Please design the lower rail across the tail of a small rover's welded aluminium frame. One is needed a year.

Take the rail's middle as datum. It fits between two side rails of 20 mm square tube whose inner faces are at ±170 mm, and it must lie flush with them behind and below, because sheet panels cover both faces. The rear panel has 4.5 mm holes for M4 screws at ±150 mm, on the centre line of the rear face. The floor panel has the same at ±60 mm, on the centre line of the underside. Both panels come off for service, and nobody can reach inside the rail.

A post, 30 mm wide and 20 mm deep, is welded on top at the middle. It can press down with up to 520 N. Assume this rail takes all of it. Dry, dusty indoor use.

The rail has to match its neighbours' 20 mm faces, carry 520 N at mid-span and hold threads in a place no nut can reach.

I saw it from 20 x 20 x 2 tube in 6061-T6, which welds to the aluminium frame. The length is 340 mm, the full gap between the side rails. Taken as simply supported, the post gives 520 x 340 / 4 = 44 N·m. On a section modulus of 787 mm³ that is 56 MPa, which even metal softened by the weld can stand. A solid bar would weigh nearly three times as much for strength that is not needed.

A 2 mm wall is too thin for a lasting M4 thread. Each screw therefore gets a 6 mm hole for a flush rivet nut, set from outside: two in the rear face at ±150 and two in the underside at ±60. Each hole goes through one wall only.

CAD program (build123d, mm):

```python
"""End rail, drawn upside down from its middle: x runs along it, +Y is its rear face and +Z its underside."""

from build123d import *

RIVET_NUT = 6
RAIL, RAIL_WALL = 20, 2
SIDE_Y = 190
CROSS_LENGTH = 2 * (SIDE_Y - RAIL)
CROSS_SCREW_Y = (-150, 150)
END_SCREW_Y = (-60, 60)
X, Y, Z = Vector(1, 0, 0), Vector(0, 1, 0), Vector(0, 0, 1)


def rod(d, start, way, length):
    return Solid.make_cylinder(d / 2, length, Plane(start, z_dir=way))


def drill(d, starts, way, depth):
    """Holes in the part that is open."""
    add([rod(d, start, way, depth) for start in starts], mode=Mode.SUBTRACT)


def tube(side, wall, length, start=None):
    """Square tube along x, centred unless it has a start."""
    with BuildPart() as part:
        with BuildSketch(Plane.YZ.offset(-length / 2 if start is None else start)):
            Rectangle(side, side)
            Rectangle(side - 2 * wall, side - 2 * wall, mode=Mode.SUBTRACT)
        extrude(amount=length)
    return part.part


def nut_holes(xs, face):
    """For rivet nuts, in one wall of a 20 mm tube."""
    drill(RIVET_NUT, [X * x + face * RAIL / 2 for x in xs], -face, RAIL_WALL)


with BuildPart() as part:
    add(tube(RAIL, RAIL_WALL, CROSS_LENGTH))
    nut_holes(CROSS_SCREW_Y, Y)
    nut_holes(END_SCREW_Y, Z)

result = part.part
```
